A desk stand's pyramid needs a front and a rear cover, 80 a year, that let out the heat of a 20 W computer and fold open for access to its plugs. Measured from the stand's centre plane and the bench, the outer face runs from 45.4 mm out at 36 mm height to 13.4 mm out at 125 mm. At the foot it turns on two 2 mm steel pins, 43.7 mm out and 33.4 mm high, in gaps 11.4 mm wide centred 31.5 mm to each side. The gaps are cut in the rim of a box that reaches 46 mm out and 36 mm high. The side panels meet it along corner lines 2.5 mm behind its outer face, which run from 48.9 mm off the middle at 36 mm height to 23.6 mm at 125 mm; each has a lug 8.75 to 18.95 mm down that line from its upper end. Each side panel also offers a seat 24.5 mm off the middle, 8.5 mm out and 107 mm high, with a passage for a 2.2 mm screw. A motor 40 mm wide stands behind the top, its face 10 mm out, and leads need 2.4 mm in front of it.

The cover carries almost no load, so a 3 mm PETG plate is enough, printed flat on its outer face with everything else rising from the back.

- **Air:** four slanted slots, 6 mm wide measured level, leave 8.4 mm ribs; square to the slant that is 5.7 and 8 mm. The last one is cut short to stay 14 mm from the corner line, again measured level.
- **Hinge:** two tabs, 11 mm long and 4.8 mm deep, have 2.2 mm holes so that they turn freely on the pins. About 1.2 mm of wall is left round each hole. After 46° the cover's foot meets the box's edge, so it stands open 26° beyond upright.
- **Corners:** two short knuckles on each edge take the side panel's lug between them with 0.3 mm at each end, so the edges can't slide along each other.
- **Closing:** two catches reach back beside the motor, each with a 1.7 mm pilot hole for the side panel's screw.
- **Leads:** the back is cut away at the top to keep the 2.4 mm gap. That leaves only about 1 mm at the upper edge, the panel's weakest place.

CAD program (CadQuery, mm):

```python
"""Slotted panel. Origin on the outer face, in the stand's middle and 36 mm above the bench; y runs up the slope, z outward."""

import cadquery as cq

EASY = 2.2
PLAY = 0.3
PILOT = 1.7
BOX_TOP = 36
APEX_Z, FRONT_Y, SIDE_X = 125, (45.4, 13.4), (51.5, 26.2)  # the pyramid's outer faces at its foot and top
PANEL_T, KNUCKLE_T, PIN_DEPTH, SEAM = 3, 4.8, 2.5, -1.9  # how far short of the knuckles' axis the front panel ends
OPEN_SEAM, PANEL_FOOT, PANEL_HALF = 1.1, 37.4, 45.5  # the same below the knuckles; the lower edge, and where its corners are clipped
TAB_Z, TAB_LONG, TAB_END, FRONT_TAB = 33.4, 11, 2.3, 31.5  # the panel folds open on two pinned tabs
CORNER_KNUCKLES = (0.8, 7.5, 18, 24.5)  # along each sloping edge from 1 mm below the top's height: front, side and front panel in turn
PANEL_SCREW = (8.5, 107)
CATCH_X = (20.2, 24.5)
CATCH_W = 4.8
SLOTS, SLOT_PITCH, SLOT_W, SLOT_X, SLOT_Z = 4, 14.4, 6, (-30.2, -17.4), (56.5, 96)
SLOT_MARGIN = 14  # the last slot ends this far from the corner line, measured level
LEAD_GAP = 2.4  # between the motor and the front and rear panels
BIG_SERVO = (40, 20, 40)
X, Y, Z = cq.Vector(1, 0, 0), cq.Vector(0, 1, 0), cq.Vector(0, 0, 1)

FRONT = cq.Plane(cq.Vector(0, -FRONT_Y[0], BOX_TOP), X, cq.Vector(0, BOX_TOP - APEX_Z, FRONT_Y[0] - FRONT_Y[1]))
SIDE = cq.Plane(cq.Vector(SIDE_X[0], 0, BOX_TOP), Y, cq.Vector(APEX_Z - BOX_TOP, 0, SIDE_X[0] - SIDE_X[1]))
STAND = cq.Plane(cq.Location(FRONT).inverse)  # the stand's own frame, seen from the panel


def both(half):
    return -half, half


def block(x, y, z, at="XY"):
    (x0, x1), (y0, y1), (z0, z1) = sorted(x), sorted(y), sorted(z)
    return cq.Workplane(at).transformed(offset=(x0, y0, z0)).box(x1 - x0, y1 - y0, z1 - z0, centered=False)


def rod(start, d, length):
    """A rod along x; a negative length runs towards -x."""
    return cq.Workplane("YZ", origin=start).circle(d / 2).extrude(length)


def corner_point(z, sx=1):
    """A point on the knuckles' axis of one of the pyramid's front sloping edges."""
    share = (z - BOX_TOP) / (APEX_Z - BOX_TOP)
    x = SIDE_X[0] + (SIDE_X[1] - SIDE_X[0]) * share - PIN_DEPTH / SIDE.zDir.x
    y = FRONT_Y[0] + (FRONT_Y[1] - FRONT_Y[0]) * share + PIN_DEPTH / FRONT.zDir.y
    return cq.Vector(sx * x, -y, z)


def panel_edges():
    """A frame on each of the panel's sloping edges: y runs down the knuckles' axis from 1 mm below the top's height, and `out` says which way of x leaves the panel."""
    for side in (-1, 1):
        top, foot = (FRONT.toLocalCoords(corner_point(z, side)) for z in (APEX_Z - 1, BOX_TOP))
        yield cq.Plane(top, (foot - top).cross(Z), Z), -side


def up_slope(z):
    return (z - BOX_TOP) / FRONT.yDir.z


FRONT_KNUCKLES, SIDE_KNUCKLES = [CORNER_KNUCKLES[:2], CORNER_KNUCKLES[2:]], [CORNER_KNUCKLES[1:3]]
CATCH = FRONT.toLocalCoords(cq.Vector(0, -PANEL_SCREW[0], PANEL_SCREW[1]))  # on the front panel, midway between its two screws
# where, up the panel's slope, the pins at its foot lie
tab_axis = (TAB_Z - FRONT.toWorldCoords((0, 0, -PIN_DEPTH)).z) / FRONT.yDir.z

# a flat panel, outer face on z = 0, with its own edge knuckles and the notches for its neighbours'
part = block(both(PANEL_HALF), (up_slope(PANEL_FOOT), up_slope(APEX_Z)), (-PANEL_T, 0))
for edge, out in panel_edges():
    part = part.cut(block((-out * SEAM, out * 60), (-30, 130), both(10), edge))
    for start, end in SIDE_KNUCKLES:
        part = part.cut(block((-out * (PIN_DEPTH + 0.5), out * 5), (start - PLAY / 2, end + PLAY / 2), both(10), edge))
    for start, end in FRONT_KNUCKLES:
        part = part.union(
            block((-out * (KNUCKLE_T / 2), out * 2.2), (start + PLAY / 2, end - PLAY / 2), (PIN_DEPTH - KNUCKLE_T, PIN_DEPTH), edge)
        )

low, high = (up_slope(z) for z in SLOT_Z)
margin = [(corner_point(z).x - SLOT_MARGIN, up_slope(z)) for z in (BOX_TOP, SLOT_Z[0] + 30)]
slot = (
    cq.Workplane("XY")
    .polyline([(SLOT_X[0], low), (SLOT_X[0] + SLOT_W, low), (SLOT_X[1] + SLOT_W, high), (SLOT_X[1], high)])
    .close()
    .extrude(-PANEL_T)
)
beyond = (
    cq.Workplane("XY")
    .polyline([*margin, (margin[1][0], high + 1), (60, high + 1), (60, 0)])
    .close()
    .extrude(-PANEL_T)
)
for k in range(SLOTS):
    part = part.cut(slot.translate((k * SLOT_PITCH, 0, 0)).cut(beyond))

part = part.cut(block(both(BIG_SERVO[0] / 2 + 0.2), (-BIG_SERVO[1] / 2 - LEAD_GAP, 0), (100, 140), STAND))
for edge, out in panel_edges():
    part = part.cut(block((-out * OPEN_SEAM, out * 5), (CORNER_KNUCKLES[3] - PLAY, 130), both(10), edge))

catch_long = CATCH_X[1] - CATCH_X[0]
for side in (-1, 1):
    span = (side * CATCH_X[0], side * CATCH_X[1])
    tab_x = side * FRONT_TAB
    part = (
        part.union(block(span, (CATCH.y - CATCH_W / 2, CATCH.y + CATCH_W / 2), (CATCH.z, 1 - PANEL_T)))
        .union(rod((span[0], CATCH.y, CATCH.z), CATCH_W, side * catch_long))
        .union(block((tab_x - TAB_LONG / 2, tab_x + TAB_LONG / 2), (tab_axis - TAB_END, PIN_DEPTH), (-KNUCKLE_T, 0)))
        .cut(rod((side * (FRONT_TAB + TAB_LONG / 2), tab_axis, -PIN_DEPTH), EASY, -side * TAB_LONG))
        .cut(rod((span[1], CATCH.y, CATCH.z), PILOT, -side * catch_long))
    )

result = part
```
